We need the fixed member of a concealed cabinet hinge, 2,000,000 a year. It carries the door's two links and clamps onto a mounting plate.

Datum: the front pivot's axis; x runs back into the cabinet, z away from the cabinet's side.
- Pivot pins, 4 mm: at (0, 0) and (9.1, −6.75). The links between them are 12.8 mm wide.
- A spring on the front pin presses up against the arm at z = 5, as far back as x = 9.5.
- The front link reaches 4 mm round its pivot. Above z = 4 it also comes back as far as x = 1.
- An M7 × 0.75 adjusting screw stands along z at x = 23.7.
- An M4 clamp screw with a 7 mm head sits at x = 55.7 and must allow 1.5 mm of sliding either way. The plate's face there is at z = −4.5.
- The cabinet's side is at z = −20.

Worst load: 10 N along z, 500 mm ahead of the front pivot. Kitchen air; low price.

The load bends the arm by 10 N × 524 mm = 5.2 N m at the adjusting screw. A flat strip 15.4 mm wide and 1.2 mm thick would see about 1,400 MPa, so the arm is a channel with deep sides, pressed from 1.2 mm DC01 and nickel-plated.

Inside it is 13.0 mm wide, which leaves the links 0.2 mm. The roof is 6.2 mm above the front pivot, to give the spring its seat at 5, and then cranks down 8.1 mm to the back. Two ears carry the front pin; all the pivot holes are 4.1 mm and pierced after forming, so that they line up.

Sheet of 1.2 mm holds too little thread. A collar 2.3 mm high is therefore extruded from a pierced hole and tapped, in a seat sunk 0.9 mm. At the tail a 4.4 mm slot, open at the end, slides under the clamp screw; its floor is sunk 1.4 mm to meet the plate and take the screw's head.

The part in FreeCAD (millimetres):

```python
"""Arm."""

import FreeCAD as App
import Part
from FreeCAD import Vector
from math import cos, radians, sin, tan


def turned(point, angle):
    a = radians(angle)
    return Vector(point.x * cos(a) - point.y * sin(a), point.x * sin(a) + point.y * cos(a), 0)


FRONT_RIVET = Vector(22.9, 18.2, 0)
REAR_RIVET = Vector(30.5, 9.8, 0)
RIVET_D = 4
PLAY = 0.1
ARM_T, ARM_W, ARM_R, ARM_TILT = 1.2, 15.4, 1.8, 11.3
NOSE_X, NOSE_Z, NOSE_W, CORNER_R, BACK_Z, TAIL_X, EAR_ROOT = 1.6, 6.2, 10.8, 0.7, -1.9, 63.7, 4.6
CRANK_X, CRANK_ANGLE, CRANK_R = 13.4, 56, 3.6
EAR = [(EAR_ROOT, 5.5), (-3.9, 3.7, 3.2), (-3.1, -5.1, 2.6), (EAR_ROOT, -4.3)]
ARM_SIDE = [EAR[-1], (5.9, -9.7, 1.5), (15, -14.4, 2), (TAIL_X, -11.7, 1.2), (TAIL_X, NOSE_Z + 1), (EAR_ROOT, NOSE_Z + 1)]
ARM_HOLES = [Vector(0, 0, 0), turned(REAR_RIVET - FRONT_RIVET, ARM_TILT)]
WINDOW = [(32.4, 4, 0.8), (38.3, 4), (39.1, 4.8), (43.7, 4.8, 0.5)]
FORK_X, FORK_L, FORK_R, FORK_DEPTH, FORK_SLOPE, FORK_FLOOR_R = 54.9, 4.8, 3.9, 1.4, 50, 0.6
SLOT_X, SLOT_R, HORN_R = 51.3, 2.2, 2.8  # for the mounting plate's M4 clamp screw
FORK_SLOT = [(SLOT_X, SLOT_R, 2.1), (TAIL_X, SLOT_R, HORN_R), (TAIL_X, NOSE_W / 2), (TAIL_X + 2, NOSE_W / 2)]
SEAT_X, SEAT_R, SEAT_DEPTH, SEAT_SLOPE, BLEND_R = 23.7, 4.7, 0.9, 65, 1.5
COLLAR_H, COLLAR_T, MOUTH_R = 2.3, 1.1, 0.8  # the thread's collar, extruded from a pierced hole
THREAD_D = 7
THREAD_PITCH = 0.75


def mirrored(half, *middle):
    """The corners of an outline from its half on +y."""
    return [*half, *middle] + [(x, -y, *r) for x, y, *r in reversed(half)]


def outline(corners):
    """A face from corners (x, y) or (x, y, radius)."""
    points = [Vector(c[0], c[1], 0) for c in corners]
    stops = []
    for i, (x, y, *radius) in enumerate(corners):
        corner = points[i]
        if not radius:
            stops.append([corner])
            continue
        r = radius[0]
        back = (points[i - 1] - corner).normalize()
        ahead = (points[(i + 1) % len(points)] - corner).normalize()
        half = back.getAngle(ahead) / 2
        middle = (back + ahead).normalize() * (r / sin(half) - r)
        stops.append([corner + back * (r / tan(half)), corner + middle, corner + ahead * (r / tan(half))])
    edges = []
    for i, stop in enumerate(stops):
        edges.append(Part.LineSegment(stops[i - 1][-1], stop[0]).toShape())
        if len(stop) == 3:
            edges.append(Part.Arc(*stop).toShape())
    return Part.Face(Part.Wire(edges))


def plate(side, y, width):
    """A plate with this side view, from y to y + width."""
    face = outline(side).rotated(Vector(0, 0, 0), Vector(1, 0, 0), 90)
    return face.translated(Vector(0, y, 0)).extrude(Vector(0, width, 0))


def dent(under, x, y, z, radius, depth, slope, length=0):
    """A round or oblong seat sunk in the face at z, as it lies `under` that face."""
    radius += under * tan(radians(slope / 2))
    floor = z - depth - under
    height = depth + 4
    wide = radius + height / tan(radians(slope))
    if not length:
        return Part.makeCone(radius, wide, height, Vector(x, y, floor))
    up = Vector(0, 0, 1)
    left = Vector(x - length / 2, y, floor)
    right = Vector(x + length / 2, y, floor)
    ends = [
        Part.makeCone(radius, wide, height, left, up, 180).rotated(left, up, 90),
        Part.makeCone(radius, wide, height, right, up, 180).rotated(right, up, -90),
    ]
    section = Part.makePolygon([
        left + Vector(0, -radius, 0),
        left + Vector(0, radius, 0),
        left + Vector(0, wide, height),
        left + Vector(0, -wide, height),
        left + Vector(0, -radius, 0),
    ])
    return Part.Face(section).extrude(Vector(length, 0, 0)).multiFuse(ends).removeSplitter()


def ring(x, y, z, reach):
    """The room for the level edges within reach of a point."""
    return App.BoundBox(x - reach, y - reach, z - 0.05, x + reach, y + reach, z + 0.05)


def rounded(shape, room, radius):
    """The shape with a fillet on all edges that lie in this room."""
    return shape.makeFillet(radius, [e for e in shape.Edges if room.isInside(e.BoundBox)])


def cross_holes(centres, pin_d):
    return [
        Part.makeCylinder((pin_d + PLAY) / 2, 2 * ARM_W, Vector(c.x, -ARM_W, c.y), Vector(0, 1, 0))
        for c in centres
    ]


def channel(side, width, radius):
    """A block with this side view and its long upper edges rounded."""
    block = plate(side, -width / 2, width)
    bottom = block.BoundBox.ZMin
    edges = [e for e in block.Edges if e.BoundBox.YLength < 0.01 and e.BoundBox.ZMin > bottom + 1]
    return block.makeFillet(radius, edges)


def arm_form(under):
    """All that lies below the arm's show face (under = 0) or its inside (under = thickness)."""
    top = CRANK_X - under * tan(radians(CRANK_ANGLE / 2))
    foot = top + (NOSE_Z - BACK_Z) / tan(radians(CRANK_ANGLE))
    form = channel([(-8, -18), (TAIL_X + 4, -18), (TAIL_X + 4, BACK_Z - under), (foot, BACK_Z - under, CRANK_R + under),
                    (top, NOSE_Z - under, CRANK_R - under), (-8, NOSE_Z - under)], ARM_W - 2 * under, ARM_R - under)
    form = form.cut(dent(under, FORK_X, 0, BACK_Z, FORK_R, FORK_DEPTH, FORK_SLOPE, FORK_L))
    form = rounded(form, ring(FORK_X, 0, BACK_Z - under, 8.5), BLEND_R - under)
    form = rounded(form, ring(FORK_X, 0, BACK_Z - FORK_DEPTH - under, 7), FORK_FLOOR_R + under)
    form = form.cut(dent(under, SEAT_X, 0, BACK_Z, SEAT_R, SEAT_DEPTH, SEAT_SLOPE))
    core = (THREAD_D - THREAD_PITCH) / 2
    if under:
        collar_h = SEAT_DEPTH + COLLAR_H
        return form.cut(Part.makeCylinder(core + COLLAR_T, collar_h, Vector(SEAT_X, 0, BACK_Z - collar_h)))
    # the seat's rim runs up into the crank's bend
    rim = App.BoundBox(SEAT_X - 7, -5.5, BACK_Z - 0.05, SEAT_X + 7, 5.5, BACK_Z + 2)
    form = rounded(form, rim, MOUTH_R)
    form = form.cut(Part.makeCylinder(core, 40, Vector(SEAT_X, 0, BACK_Z - 20)))
    return rounded(form, ring(SEAT_X, 0, BACK_Z - SEAT_DEPTH, core + 0.1), MOUTH_R)


def arm_ears():
    return [plate(EAR, -ARM_W / 2, ARM_T), plate(EAR, ARM_W / 2 - ARM_T, ARM_T)]


side = plate(ARM_SIDE, -ARM_W, 2 * ARM_W)
nose = (
    outline(mirrored([(EAR_ROOT, NOSE_W / 2), (NOSE_X, NOSE_W / 2, CORNER_R)]))
    .translated(Vector(0, 0, NOSE_Z - ARM_T))
    .extrude(Vector(0, 0, ARM_T))
)
openings = [
    outline(mirrored(half)).translated(Vector(0, 0, BACK_Z - 4)).extrude(Vector(0, 0, 8))
    for half in (WINDOW, FORK_SLOT)
]
thread = Part.makeCylinder(THREAD_D / 2, 40, Vector(SEAT_X, 0, BACK_Z - 20))

arm = arm_form(0).cut(arm_form(ARM_T)).common(side)
for piece in [*arm_ears(), nose]:
    arm = arm.fuse(piece)
arm = arm.removeSplitter()
for tool in [*openings, thread, *cross_holes(ARM_HOLES, RIVET_D)]:
    arm = arm.cut(tool)

result = arm.removeSplitter()
Part.show(result)
```
